Swarf and coolant fall on the top of a three-jaw gripper, and this part covers the moving wedge in its middle and steadies the top of a central tube. It lies in a round seat 36.15 mm across and 2.5 mm deep, whose floor is the datum; three M2.5 countersunk screws hold it, 14 mm from the centreline at 90°, 210° and 330°. The tube, 14 mm outside and 12 mm inside, ends 1.55 mm above the datum and must not be clamped endways, the wedge rises to 0.3 mm below the datum, and three jaws at 30°, 150° and 270° close to 17.5 mm from the centreline, their noses passing 0.1 mm below the datum. Loads are only knocks from the ejector rod; 600 are needed a year.

Little force acts here, so the ring is 6061-T6, turned and parted off from bar, then anodised against coolant.

- At 36 mm across and 2.5 mm thick, it fills its seat with 0.15 mm of play and lies flush on top.
- A 14.06 mm socket, 1.8 mm deep, locates the tube. The tube stands 1.55 mm into it, which leaves 0.25 mm of float, so tightening the screws can't load it.
- Above the socket, a 0.7 mm lip narrows to the tube's 12 mm bore and keeps the tube in.
- Three flats stand 17.2 mm from the centreline and leave 0.3 mm to the closed jaws.
- The underside is flat, since the jaws' noses pass within 0.1 mm of it. The 90° countersinks keep the screw heads out of the fingers' way.

The part in OpenSCAD (millimetres):

```openscad
// Shield ring. Covers the wedge and steadies the tube; z = 0 is its underside.

$fn = 96;

JAW_ANGLES = [270, 30, 150];
SCALLOP_ANGLES = [for (a = JAW_ANGLES) (a + 60) % 360];
LEAD = 0.5;  // lead-in chamfer
EDGE = 0.3;  // small chamfer
RING_D = 36;
RING_T = 2.5;
RING_FLAT_R = 17.2;
HOLE_D = 12;
RING_SCREW_R = 14;
RING_SCREW_HEAD = 5.6;
RING_SCREW_HOLE = 2.9;
TUBE_D = 14;
TUBE_PLAY = 0.06;
TUBE_SOCKET = 1.8;
TUBE_SEAT_D = TUBE_D + TUBE_PLAY;
eps = 0.01;

// Places on a circle, each with its x pointing outward.
module around(radius, angles, z = 0) {
    for (a = angles)
        rotate([0, 0, a])
            translate([radius, 0, z])
                children();
}

// Through hole with a 90 degree countersink, going down from z = 0.
module countersunk_hole() {
    sink = (RING_SCREW_HEAD - RING_SCREW_HOLE) / 2;
    translate([0, 0, -RING_T - eps])
        cylinder(d = RING_SCREW_HOLE, h = RING_T + 2 * eps);
    translate([0, 0, -sink])
        cylinder(r1 = RING_SCREW_HOLE / 2, r2 = RING_SCREW_HEAD / 2 + eps, h = sink + eps);
}

rim = RING_D / 2;
seat = TUBE_SEAT_D / 2;
hole = HOLE_D / 2;

difference() {
    rotate_extrude()
        polygon([
            [seat + EDGE, 0], [rim - LEAD, 0], [rim, LEAD], [rim, RING_T], [hole, RING_T],
            [hole, TUBE_SOCKET], [seat, TUBE_SOCKET], [seat, EDGE]
        ]);
    // Flats that the closed jaws come up to
    around(RING_FLAT_R, JAW_ANGLES)
        translate([0, -RING_D / 2, -eps])
            cube([RING_T, RING_D, RING_T + 2 * eps]);
    around(RING_SCREW_R, SCALLOP_ANGLES, RING_T)
        countersunk_hole();
}
```
